This housing turns on the elbow gear of a 20 kg robot arm and carries the forearm's roll drive. Datum: elbow axis along x, x = 0 at the housing's face toward the lower arm, y forward, z up.

- Elbow gear: case 176 mm across, entering from x = 0 and seating at x = 25; twelve M8 on 158.
- Motor adapter: seats at x = 47; spigot 70, M6 at y ±63.5, z ±10.
- Roll drive: along y at z = 200. Its cartridge enters at y = 142: seat 114 × 30, eight M6 on 129. Behind, it is 113 across back to y = 10. Then comes a motor 85 square and 148 long, its terminal box reaching x = 96.
- Lower arm's end: sweeps radius 111 below x = −1.
- Valve bracket: M6 at x ±13, y 18 and 94, z = 278.
- Stop dog: foot 84 × 26 × 10, from x = 0 to 10, at z = 102.5; 35 kN on its finger, at z = 94.5 and x = −4 to −21.
- Small fittings: the gear's dowel, 8 mm, at y 76.3, z 20.4; grease nipple M6 at y 10, z −66; the roll drive's two grease plugs at y 50 and 104, on its −x side; two M4 screw heads under the valve bracket, at x −7.3, y 55.4 and x 7.3, y 48.6; zero marks 4 mm wide, shared with the lower arm and the forearm.

Peak elbow torque is 1400 N m. Coolant mist. Sixty a year.

Two crossed bores must be joined by something stiff and light, because the elbow hangs on the shoulder drive. Sixty a year suits an A356 sand casting with cores, milled at the seats.

A disc 214 mm across holds the gear. Its wall is 22 mm, from gear face to adapter face. The roll drive sits in a barrel of 151 mm, whose underside at z = 124.5 clears the lower arm by 13.5 mm. The barrel is cored to 137 round the motor, leaving 7 mm of wall, and to 118 round the drive. A side window 106 mm high lets the terminal box out, and the open rear lets the motor go in.

The neck is 57 mm deep, hollowed to a 26 mm web with a 14 mm middle rib. The stop dog's pocket leaves 16 mm of web. Counting only that, 200 mm wide, the 35 kN blow gives at most 35,000 × 94.5 / (16 × 200² / 6) = 31 MPa. The pocket's end takes the dog's blow, at 35,000 / (26 × 10) = 135 MPa, so the casting must be hardened to T6, which yields at 165 MPa. The blow lands 12.5 mm outside the face, 17.5 mm from the middle of the pocket's depth, so it also tips the dog. The far screw, some 65 mm from where the foot bears down, holds this with 35,000 × 17.5 / 65 = 9,400 N. An M6 of class 8.8 has a proof load of 11,600 N, so the two screws must be of that class or better.

The model, in FreeCAD:

```python
"""Elbow housing."""

import math

import FreeCAD as App
import Part
from FreeCAD import Vector

ELBOW_UP = 200  # J3 to the J4 line
DRAFT = math.tan(math.radians(1.5))
PITCH = {3: 0.5, 4: 0.7, 5: 0.8, 6: 1, 8: 1.25, 10: 1.5, 12: 1.75, 16: 2}
CLEAR = {3: 3.4, 4: 4.5, 5: 5.5, 6: 6.6, 8: 9, 10: 11, 12: 13.5}  # ISO 273, medium
LEAD = 0.5  # lead-in of bores and spigots
DOWEL_D, DOWEL_LONG = 8, 20
ZERO_KEY = 4  # the gauge that is laid in an axis's two slots, or put through its two holes, to find its zero
SMALL_CASE, SMALL_CIRCLE, SMALL_SCREW = 176, 158, 8
CASE_DOWEL = 15
JOINT_WALL = 22
ADAPTER_SPIGOT = 70
ADAPTER_SCREWS = (127, 20)
GREASE_INLET = (10, -66)
J3_STOP_RADIUS = 94.5
DOG_LONG, DOG_WIDE, DOG_THICK, DOG_ACROSS, DOG_SCREW, DOG_SPAN = 84, 26, 10, 10, 6, 58
DISC, DISC_FACE, DISC_RECESS, DISC_FLOOR = 214, 62, 178, 47
BARREL, BARREL_NOSE, BARREL_IN, BARREL_BACK, BARREL_FRONT = 151, 144, 137, -129, 142
NECK_THICK, NECK_WEB, RIB = 57, 26, 14
ELBOW_TOP = ELBOW_UP + 78
J3_CASE = DISC_FLOOR - JOINT_WALL
CARTRIDGE = 114
RING_CIRCLE = 129
J4_GREASE = (50, 104)
WAYS = {"+X": ((1, 0, 0), (0, 1, 0)), "-X": ((-1, 0, 0), (0, -1, 0)),
        "+Y": ((0, 1, 0), (-1, 0, 0)), "+Z": ((0, 0, 1), (1, 0, 0))}
CENTRE = [(0, 0)]


def facing(way, x=0, y=0, z=0):
    """The placement at x, y, z whose z looks that way."""
    z_dir, x_dir = (Vector(*v) for v in WAYS[way])
    return App.Placement(Vector(x, y, z), App.Rotation(x_dir, z_dir.cross(x_dir), z_dir, "ZXY"))


def offset(face, amount):
    return face * App.Placement(Vector(0, 0, amount), App.Rotation())


def polar(radius, angle):
    return radius * math.cos(math.radians(angle)), radius * math.sin(math.radians(angle))


def on_circle(d, count, start=0):
    return [polar(d / 2, start + 360 * k / count) for k in range(count)]


def corners(wide, high, x=0, y=0):
    return [(x + i * wide / 2, y + j * high / 2) for i, j in ((1, 1), (-1, 1), (-1, -1), (1, -1))]


def about(face, radius, angle, turn=0):
    """The placement on this face at that radius and angle. Its x points outward, or is turned on from there."""
    up = Vector(0, 0, 1)
    return (face * App.Placement(Vector(), App.Rotation(up, angle))
            * App.Placement(Vector(radius, 0, 0), App.Rotation(up, turn)))


def outline(points):
    """A face through (u, v) or (u, v, corner radius)."""
    spots = [Vector(p[0], p[1], 0) for p in points]
    count = len(points)
    bends = []
    for k, p in enumerate(points):
        at = spots[k]
        if len(p) < 3:
            bends.append([at])
            continue
        radius = p[2]
        back = (spots[k - 1] - at).normalize()
        ahead = (spots[(k + 1) % count] - at).normalize()
        half = back.getAngle(ahead) / 2
        inward = (back + ahead).normalize()
        run = radius / math.tan(half)
        bends.append([at + back * run, at + inward * (radius / math.sin(half) - radius), at + ahead * run])
    edges = []
    for k, bend in enumerate(bends):
        if len(bend) == 3:
            edges.append(Part.Arc(*bend).toShape())
        edges.append(Part.LineSegment(bend[-1], bends[(k + 1) % count][0]).toShape())
    return Part.Face(Part.Wire(edges))


def rounded(wide, high, radius):
    return outline([(x, y, radius) for x, y in corners(wide, high)])


def spun(profile, plane=App.Placement()):
    """A body of revolution about the plane's normal, through (radius, height) or (radius, height, corner radius)."""
    face = outline(profile)
    face.rotate(Vector(0, 0, 0), Vector(1, 0, 0), 90)
    return face.revolve(Vector(0, 0, 0), Vector(0, 0, 1), 360).transformed(plane.toMatrix())


def drafted(plane, wide, high, radius, length, slope=DRAFT):
    """A block with round corners that stands on the plane and narrows as it rises."""
    lean = slope * length
    foot = rounded(wide, high, radius).OuterWire
    top = rounded(wide - 2 * lean, high - 2 * lean, radius - lean).OuterWire.translated(Vector(0, 0, length))
    return Part.makeLoft([foot, top], True, True).transformed(plane.toMatrix())


def holes(face, spots, d, depth, kind="through"):
    """The tools that cut these holes into the face."""
    r = d / 2
    mouth = [(r + LEAD, 0), (r, -LEAD)] if kind == "seat" else [(r, 0)]
    floor = [(r, -depth), (0, -depth)]
    if kind == "tapped":
        core, deep = r - PITCH[d] / 2, depth + 2 * PITCH[d]
        floor = [(r, -depth), (core, -depth), (core, -deep), (0, -deep)]
    profile = [(0, 0)] + mouth + floor
    return [spun(profile, face * App.Placement(Vector(x, y, 0), App.Rotation())) for x, y in spots]


def slot_room(face, long, wide, depth):
    """The room of an oblong slot, along the face's x."""
    r = wide / 2
    half = long / 2 - r
    wire = Part.Wire([
        Part.LineSegment(Vector(-half, -r, 0), Vector(half, -r, 0)).toShape(),
        Part.Arc(Vector(half, -r, 0), Vector(half + r, 0, 0), Vector(half, r, 0)).toShape(),
        Part.LineSegment(Vector(half, r, 0), Vector(-half, r, 0)).toShape(),
        Part.Arc(Vector(-half, r, 0), Vector(-half - r, 0, 0), Vector(-half, -r, 0)).toShape()])
    return Part.Face(wire).extrude(Vector(0, 0, -depth)).transformed(face.toMatrix())


def zero_notch(face, rim, angle):
    """A notch for the zero gauge, 3.5 deep in a rim of that radius."""
    return slot_room(about(face, rim + 2.5, angle), 12, ZERO_KEY, 7)


def drive_seat(floor):
    """The holes in the wall between a main motor and its reducer. The adapter's threads are blind, as grease lies behind them."""
    behind = floor * App.Placement(Vector(0, 0, -JOINT_WALL), App.Rotation(Vector(1, 0, 0), 180))
    return (holes(floor, on_circle(SMALL_CIRCLE, 12), CLEAR[SMALL_SCREW], JOINT_WALL)  # case screws
            + holes(behind, [polar(SMALL_CIRCLE / 2, -CASE_DOWEL)], DOWEL_D, DOWEL_LONG / 2 + 1, "reamed")  # case dowel
            + holes(floor, corners(*ADAPTER_SCREWS), 6, 13, "tapped")  # adapter screws
            + holes(floor, [GREASE_INLET], 6, JOINT_WALL, "tapped through")  # grease inlet
            + holes(floor, CENTRE, ADAPTER_SPIGOT, JOINT_WALL, "seat"))  # adapter seat


J3_ZERO = -45  # the angle of the notches in the arm's ring and the elbow's disc
J3_FLOOR, J4_LINE = facing("+X", DISC_FLOOR), facing("+Y", z=ELBOW_UP)
J3_SEAT = drive_seat(J3_FLOOR)
# The pocket that takes the J3 dog's blow, and the threads in its floor
J3_DOG_FACE = about(facing("-X"), J3_STOP_RADIUS + (DOG_WIDE - DOG_ACROSS) / 2, 90, 90)
J3_DOG_POCKET = slot_room(J3_DOG_FACE, DOG_LONG + 0.1, DOG_WIDE + 0.1, DOG_THICK)
J3_DOG_THREADS = holes(offset(J3_DOG_FACE, -DOG_THICK), on_circle(DOG_SPAN, 2), DOG_SCREW, 1.5 * DOG_SCREW + 2, "tapped")
J4_ZERO = 77  # the pad and the lug with the slot for its zero, from the axis
ELBOW_ZEROS = [zero_notch(facing("-X"), DISC / 2, 180 - J3_ZERO),
               slot_room(facing("+X", J4_ZERO, BARREL_FRONT - 6, ELBOW_UP), 24, ZERO_KEY, 3)]
HOLDER_AT = App.Placement(Vector(0, 52, ELBOW_TOP), App.Rotation(Vector(0, 0, 1), 65))
HOLDER_SPOTS = [(0, -8), (0, 8)]
ELBOW_HOLES = (
    # recess round the motor
    holes(facing("+X", DISC_FACE), CENTRE, DISC_RECESS, DISC_FACE - DISC_FLOOR, "pocket")
    # J3 case seat
    + holes(facing("-X"), CENTRE, SMALL_CASE, J3_CASE, "seat")
    + J3_DOG_THREADS
    # ways to the J4 grease plugs, 18 deep from 1 outside the barrel
    + holes(facing("-X", -BARREL / 2 - 1, z=ELBOW_UP), [(-y, 0) for y in J4_GREASE], 18, 18 + 1)
    # room for the holder's screws
    + holes(HOLDER_AT, HOLDER_SPOTS, 10, 3, "pocket")
    # J4 cartridge seat
    + holes(offset(J4_LINE, BARREL_FRONT), CENTRE, CARTRIDGE, 30, "seat")
    # J4 cartridge screws
    + holes(offset(J4_LINE, BARREL_FRONT), on_circle(RING_CIRCLE, 8, 22.5), 6, 14, "tapped")
    # valve bracket screws
    + holes(facing("+Z", z=ELBOW_TOP), corners(26, 76, y=56), 6, 13, "tapped"))


def neck_outline(x):
    less = DRAFT * x
    points = [(less - 102, 14), (100 - less, 14), (92 - less, 186), (less - 124, 160)]
    return Part.makePolygon([Vector(x, u, v) for u, v in points + points[:1]])


def neck_hollow(back_low, back_high, front_low, front_high):
    """The hollow between two ribs, which blends into the disc below and the barrel above."""
    low, high = 50, 153
    sections = []
    for x, top, less in ((NECK_WEB, 123, 3), (NECK_THICK + 1, high, 0)):
        back, front = (a + (b - a) * (top - low) / (high - low) for a, b in ((back_low, back_high), (front_low, front_high)))
        points = [(back_low + less, low), (front_low - less, low), (front - less, top), (back + less, top)]
        face = Part.Face(Part.makePolygon([Vector(x, u, v) for u, v in points + points[:1]]))
        disc = Part.Face(Part.Wire(Part.makeCircle(DISC / 2 - 5 + less, Vector(x, 0, 0), Vector(1, 0, 0))))
        sections.append(face.cut(disc).Faces[0].OuterWire)
    hollow = Part.makeLoft(sections, True, True)
    return hollow.makeFillet(8, [e for e in hollow.Edges if e.CenterOfMass.x < NECK_THICK])


def elbow_body():
    """The outside: the J3 disc, the J4 barrel, and the ribbed neck between them."""
    barrel = BARREL / 2
    neck = Part.makeLoft([neck_outline(0), neck_outline(NECK_THICK)], True, True)
    neck = neck.makeFillet(6, [e for e in neck.Edges if e.CenterOfMass.x > NECK_THICK - 0.01])
    neck = neck.cut([neck_hollow(-86, -108, 4 - RIB / 2, 4 - RIB / 2), neck_hollow(4 + RIB / 2, 4 + RIB / 2, 82, 78)])
    disc = spun([(0, 0), (DISC / 2, 0), (DISC / 2 - 4, DISC_FACE, 4), (0, DISC_FACE)], facing("+X"))
    tube = spun([(0, BARREL_BACK), (barrel, BARREL_BACK, 3), (barrel, 60, 200), (BARREL_NOSE / 2, BARREL_FRONT), (0, BARREL_FRONT)], J4_LINE)
    # pad for the valve bracket
    bracket_pad = rounded(44, 128, 8).extrude(Vector(0, 0, -14)).transformed(facing("+Z", y=42, z=ELBOW_TOP).toMatrix())
    # pad for the J4 zero mark
    zero_pad = drafted(facing("+X", 60, BARREL_FRONT - 13, ELBOW_UP), 24, 30, 4, J4_ZERO - 60)
    body = neck
    for more in (disc, tube, bracket_pad, zero_pad):
        body = body.fuse(more).removeSplitter()
    return body


def elbow_room():
    """The J4 motor's cup with its side window, and the way for the cartridge."""
    cup, way = BARREL_IN / 2, CARTRIDGE / 2
    room = spun([(0, BARREL_BACK - 40), (cup, BARREL_BACK - 40), (cup, 4, 5), (way + 2, 4, 3), (way + 2, BARREL_FRONT - 28),
                 (way - 3, BARREL_FRONT - 23), (way - 3, BARREL_FRONT + 40), (0, BARREL_FRONT + 40)], J4_LINE)
    window = rounded(158, 106, 14).extrude(Vector(0, 0, 85)).transformed(facing("+X", 10, -91, ELBOW_UP + 4).toMatrix())
    return room.fuse(window).removeSplitter()


elbow = elbow_body().cut(elbow_room()).removeSplitter()
elbow = elbow.cut(ELBOW_HOLES + J3_SEAT).removeSplitter()
elbow = elbow.cut([J3_DOG_POCKET] + ELBOW_ZEROS).removeSplitter()

result = elbow
Part.show(result)
```
